Design the fixed half of a long hinge for a top-hung outside door. It lies in the narrow gap between frame and door. Measure from the pin's axis and the hinge's middle.

- Pin: 3 mm wire, 460 mm long. The fixed half must keep it from sliding out.
- The moving half has 18 knuckles, 12.3 mm wide and 5.6 mm in diameter, centred at ±12.7 mm and every 25.4 mm outward from there.
- The frame's flat face is 2.8 mm from the axis and runs from 3.3 to 29.8 mm behind it. Its six 3.4 mm rivet holes are 15.3 mm back, at ±30, ±130 and ±200 mm.
- The moving half is riveted to the door first, with the hinge folded. The riveter's nose, which needs 9 mm to pass, must reach rivets at ±15, ±115 and ±215 mm, also 15.3 mm back.
- Swing 178 degrees; up to 200 N pulling outward; rain.
- 20,000 a year.

The gap leaves 2.8 mm from axis to frame. A 1.6 mm curl radius for the 3 mm pin and 1.2 mm sheet fill it exactly. The material is 5052-H32 aluminium, which resists weather and takes a curl of more than one thickness.

Eighteen notches, 13.1 mm wide, receive the other half's knuckles with 0.4 mm to spare on each side. They run 3.2 mm past the axis and clear those knuckles by 0.4 mm. That leaves 19 knuckles here, the two end ones shorter. Once the pin is in, those two are pinched onto it, as it is loose in the curls and would otherwise creep out; the model draws them round. Shared out, 200 N is 10.5 N each, and bending at the curl's root is 10.5 × 2.2/(12.3 × 1.2²/6) = 8 MPa.

The flap runs back 22 mm, 6.7 mm past the rivet line. Beside the six 3.4 mm holes it has six of 9 mm for the riveter's nose. A progressive die notches, pierces and curls it.

The model, in CadQuery:

```python
"""Frame hinge leaf."""

import math

import cadquery as cq

FACE_Z = 6.5
HINGE_L, KNUCKLE, KNUCKLES, KNUCKLE_PLAY = 460, 12.7, 37, 0.4
CURL_R = 1.6
CURL_ANGLE = 300
LEAF_T, LEAF_W, LEAF_NOTCH = 1.2, 22, 3.2
GAP = 2 * (CURL_R + LEAF_T)  # the folded hinge sets the gap all round
HINGE_Z = FACE_Z + 1.8
RIVET_HOLE = 3.4
RIVET_Z = -7
SEAM_RIVETS, OUTER_RIVETS = (-15, 15), (-215, -115, 115, 215)
TRIM_RIVETS, WEB_RIVETS = SEAM_RIVETS + OUTER_RIVETS, (-200, -130, -30, 30, 130, 200)  # staggered, so that their heads pass
RIVETER_D = 9  # the riveter's nose reaches the trim's rivets through the folded hinge
FRAME_LEAF_HOLES = {RIVET_HOLE: WEB_RIVETS, RIVETER_D: TRIM_RIVETS}


def notches(first):
    """Middles of the notches that take the other leaf's knuckles."""
    return [(i - KNUCKLES // 2) * KNUCKLE for i in range(first, KNUCKLES, 2)]


def on_curl(radius, angle):
    """Point of the curl's section at an angle in degrees."""
    return radius * math.cos(math.radians(angle)), radius * math.sin(math.radians(angle))


first_notch = 1
holes = FRAME_LEAF_HOLES

outer_r = CURL_R + LEAF_T
leaf = (
    cq.Workplane("YZ")
    .moveTo(outer_r, -LEAF_W)
    .lineTo(outer_r, 0)
    .threePointArc(on_curl(outer_r, CURL_ANGLE / 2), on_curl(outer_r, CURL_ANGLE))
    .lineTo(*on_curl(CURL_R, CURL_ANGLE))
    .threePointArc(on_curl(CURL_R, CURL_ANGLE / 2), (CURL_R, 0))
    .lineTo(CURL_R, -LEAF_W)
    .close()
    .extrude(HINGE_L / 2, both=True)
)
leaf = leaf.cut(
    cq.Workplane("XY")
    .pushPoints([(x, 0) for x in notches(first_notch)])
    .box(KNUCKLE + KNUCKLE_PLAY, 2 * GAP, 2 * LEAF_NOTCH)
)
for diameter, xs in holes.items():
    leaf = leaf.cut(
        cq.Workplane("XZ", origin=(0, 0, RIVET_Z - HINGE_Z))
        .pushPoints([(x, 0) for x in xs])
        .circle(diameter / 2)
        .extrude(GAP, both=True)
    )

result = leaf
```
